Please design the removable back of a prosthetic forearm, 20 a year, for indoor use. Datum: wrist centre, z toward the hand, y to the back.

It continues the forearm's elliptical skin, whose half axes are 28 x 26 mm at z = 0, 34.2 x 31.5 at -40, 39.5 x 36.5 at -80, 43.5 x 40 at -120, 46 x 42.5 at -160 and 47 x 44 at -205. The shell's edge lies at y = 1 from z = -187 to -44, and at y = 14 from there to -14. Inside, the motor bed offers M3 threads along x at y = 8, in flat faces at x = ±30.5, z = -60 and x = ±40, z = -153. At the bottom an elbow cup's lip reaches up inside to z = -171. It has radial M3 threads at z = -179, 30° behind the x axis on each side, and each can pull 115 N along the arm. Servos centred at z = -80 and -141.5 give off most of the arm's 16 W.

The cover is mostly skin, so it is a 2.2 mm PLA shell, filament-printed upright on its elbow end. It keeps 0.2 mm from the shell's edge all round.

Four inner pads meet the bed's faces. Their undersides slope at 45° so that they print without support, and each leaves 3 mm under a sunk M3 head. At the two cup screws, outside cones bring the wall to about 4.6 mm: 115 N on a 3 mm screw is then 8 MPa of bearing.

Two groups of five slots, 24 x 2 mm, lie over the two servo rows and let the heat out. They run along the arm, so each bridges only 2 mm in printing. The narrow tongue at the top follows the step in the shell's edge and uncovers the inside of the wrist when the cover is off.

The model, in build123d:

```python
"""Forearm cover."""

import functools
import math
from build123d import *

SIDE_PLAY = 0.3
LEAD_IN = 0.3
M3_CLEAR = 3.4
M3_SINK = 6.2
FOREARM_ROWS = [(0, 28, 26), (-40, 34.2, 31.5), (-80, 39.5, 36.5), (-120, 43.5, 40), (-160, 46, 42.5), (-205, 47, 44), (-250, 45.5, 43)]  # z, half width, half depth
FOREARM_L = -FOREARM_ROWS[-1][0]
WALL = 2.2
COVER_TOP, COVER_Y, SEAM_GAP = -44, 1, 0.2
HATCH_TOP, HATCH_Y = -14, 14  # the cover runs on up the back of the wrist, where a hex key reaches the wrist screws
CUP_Z = -187
LIP_H = 16
CUP_SCREW_ANGLES = (-150, -30, 30, 150)
CUP_SEAT_R = 48
CUP_PAD_D, CUP_PAD_H = 7, 4  # a cone under each of these screws doubles the wall
VENT_W = 2
VENT_L = 24
VENT_PITCH = 5
VENT_COUNT = 5
BED_Y = 3.5
ROW_Z = (-80, -141.5)
COVER_SCREWS = [(30.5, -60), (40, -153)]
COVER_PAD, LUG = 3, 9
FAR = 300


def facing(point, direction):
    """A place at a point, with its z along a direction."""
    return Location(Plane(point, z_dir=direction))


def both_sides(points):
    return [(side * x, *rest) for x, *rest in points for side in (-1, 1)]


def block(x=(-FAR, FAR), y=(-FAR, FAR), z=(-FAR, FAR)):
    """A box between two values on each axis."""
    return Solid.make_box(x[1] - x[0], y[1] - y[0], z[1] - z[0], Plane((x[0], y[0], z[0])))


def rod(start, direction, d, length):
    return Solid.make_cylinder(d / 2, length, Plane(start, z_dir=direction))


def bore(mouth, direction, d, depth, lead_in=LEAD_IN):
    """The room of a hole with a chamfered mouth."""
    r = d / 2
    rim = [(0, 0, 0), (r + lead_in, 0, 0), (r, 0, lead_in), (r, 0, depth), (0, 0, depth)]
    return facing(mouth, direction) * Solid.revolve(Face(Wire.make_polygon(rim)), 360, Axis.Z)


def row(count, pitch):
    return [(k - (count - 1) / 2) * pitch for k in range(count)]


@functools.cache
def forearm(inset=0):
    with BuildPart() as body:
        for z, half_width, half_depth in FOREARM_ROWS:
            with BuildSketch(Plane.XY.offset(z)):
                Ellipse(half_width - inset, half_depth - inset, rotation=180)
        loft()
    return body.part


def side_prism(outline, y0, y1):
    """An outline in x and z, drawn out along y, on both sides of the arm."""
    return [Solid.extrude(Face(Wire.make_polygon([(side * x, y0, z) for x, z in outline])), (0, y1 - y0, 0)) for side in (-1, 1)]


def radial(angle, r):
    """A place of a cup screw, with z pointing outward."""
    return Rot(0, 0, angle) * Pos(r, 0, CUP_Z + LIP_H / 2) * Rot(0, 90, 0)


def on_lug(x, z, out=0):
    """A place of a cover screw, with z pointing outward."""
    side = math.copysign(1, x)
    return facing((x + side * out, BED_Y + LUG / 2, z), (side, 0, 0))


def cup_pads():
    return [radial(angle, CUP_SEAT_R - CUP_PAD_H) * Solid.make_cone(CUP_PAD_D / 2 + CUP_PAD_H, CUP_PAD_D / 2, CUP_PAD_H) for angle in CUP_SCREW_ANGLES]


def cup_screw_holes():
    return [radial(angle, CUP_SEAT_R) * bore((0, 0, 0), (0, 0, -1), M3_CLEAR, 2 * CUP_PAD_H) for angle in CUP_SCREW_ANGLES]


def cover_room(gap=0):
    """What the cover takes of the forearm."""
    outline = [(COVER_Y + gap, -FAR), (COVER_Y + gap, COVER_TOP - gap), (HATCH_Y + gap, COVER_TOP - gap), (HATCH_Y + gap, HATCH_TOP - gap), (FAR, HATCH_TOP - gap), (FAR, -FAR)]
    return Solid.extrude(Face(Wire.make_polygon([(-FAR, *p) for p in outline])), (2 * FAR, 0, 0))


half, reach = LUG / 2, 12
with BuildPart() as cover:
    add([forearm() & block(z=(CUP_Z, FAR)), *cup_pads()])
    add(cover_room(SEAM_GAP), mode=Mode.INTERSECT)
    with BuildPart(mode=Mode.SUBTRACT):
        add(forearm(WALL))
        for x, z in COVER_SCREWS:  # pads that lie against the bed's lugs
            pad = [(x, z - half), (x + reach, z - half - reach), (x + reach, z + half), (x, z + half)]
            add(side_prism(pad, BED_Y + SIDE_PLAY, FOREARM_L), mode=Mode.SUBTRACT)
    for x, z in both_sides(COVER_SCREWS):
        add(on_lug(x, z) * rod((0, 0, 0), (0, 0, 1), M3_CLEAR, reach), mode=Mode.SUBTRACT)
        add(on_lug(x, z, COVER_PAD) * rod((0, 0, 0), (0, 0, 1), M3_SINK, reach), mode=Mode.SUBTRACT)
    add(cup_screw_holes(), mode=Mode.SUBTRACT)
    with BuildSketch(Plane.XZ):
        with Locations(*[(x, z) for x in row(VENT_COUNT, VENT_PITCH) for z in ROW_Z]):
            SlotOverall(VENT_L, VENT_W, rotation=90)
    extrude(amount=-FOREARM_L, mode=Mode.SUBTRACT)

result = cover.part
```
